- Carries a gear motor's rating data where an electrician can read it from the terminal side.
- Datum: motor's rear face, heights measured forward.
- Sits on the painted round shell, 100 mm in diameter.
- Free height on the shell: from 109 mm, where another label ends, to 168 mm, where an end shield begins.
- An M23 elbow on the terminal box, behind the label, points forward with its neck about 50 mm off the shell; it swivels.
- The whole text should be visible from one viewpoint.
- Warm surface, lint, and wiping with a cloth.
- 4,000 a year.

Film bends round a shell where a metal plate would need forming and rivets through the motor's wall. I choose self-adhesive PET, 0.2 mm thick, cut on a steel-rule die. It stands wiping and a warm surface better than paper.

The label is 57 mm round the shell and 33 mm high. On a 50 mm radius, 57 mm covers about 65°, so both ends still face a reader standing in front. Much wider, and the ends of each line would turn out of sight. While the elbow points forward, the cable's plug, about as thick as the elbow's 26 mm neck, hides the middle of the text from straight in front, so the elbow must be swivelled to one side when the cable is fitted. The height fits the 59 mm of free shell. With its middle at 149.5 mm, the label leaves 24 mm to the other label but only 2 mm to the shield's joint, so it must be placed by its front edge, to within 1 mm, to keep off that joint. Corners rounded to 1.5 mm give a cloth no sharp tip to lift.

The part in CadQuery (millimetres):

```python
"""Rating label.

The origin is the middle of its back, 149.5 mm forward of the motor's rear face; y points forward and z away from the shell.
"""

from math import degrees
import cadquery as cq

MOTOR_D = 100
LABEL_T, LABEL_CORNER = 0.2, 1.5
RATING_LABEL = (57, 33, 149.5)


def square(pitch):
    return [(sx * pitch / 2, sy * pitch / 2) for sx, sy in ((1, 1), (-1, 1), (-1, -1), (1, -1))]


def curved_strip(width, height, thickness, corner):
    """A strip of that developed width laid round the shell; its middle touches the shell at the origin."""
    angle = degrees(width / (MOTOR_D / 2 + thickness / 2))
    motor = (0, 0, -MOTOR_D / 2), (0, 1, -MOTOR_D / 2)
    strip = (
        cq.Workplane("YZ")
        .center(0, thickness / 2)
        .rect(height, thickness)
        .revolve(angle, (0, -MOTOR_D / 2 - thickness / 2), (1, -MOTOR_D / 2 - thickness / 2))
        .rotate(*motor, -angle / 2)
    )
    waste = (
        cq.Workplane("XY")
        .rect(2 * corner, 2 * corner, centered=False)
        .extrude(2 * thickness + 1, both=True)
        .cut(cq.Workplane("XY").circle(corner).extrude(2 * thickness + 1, both=True))
    )
    for turn, (x, y) in zip((0, 90, 180, 270), square(2)):
        strip = strip.cut(
            waste.rotate((0, 0, 0), (0, 0, 1), turn)
            .translate((0, y * (height / 2 - corner), 0))
            .rotate(*motor, x * angle * (0.5 - corner / width))
        )
    return strip


result = curved_strip(*RATING_LABEL[:2], LABEL_T, LABEL_CORNER)
```
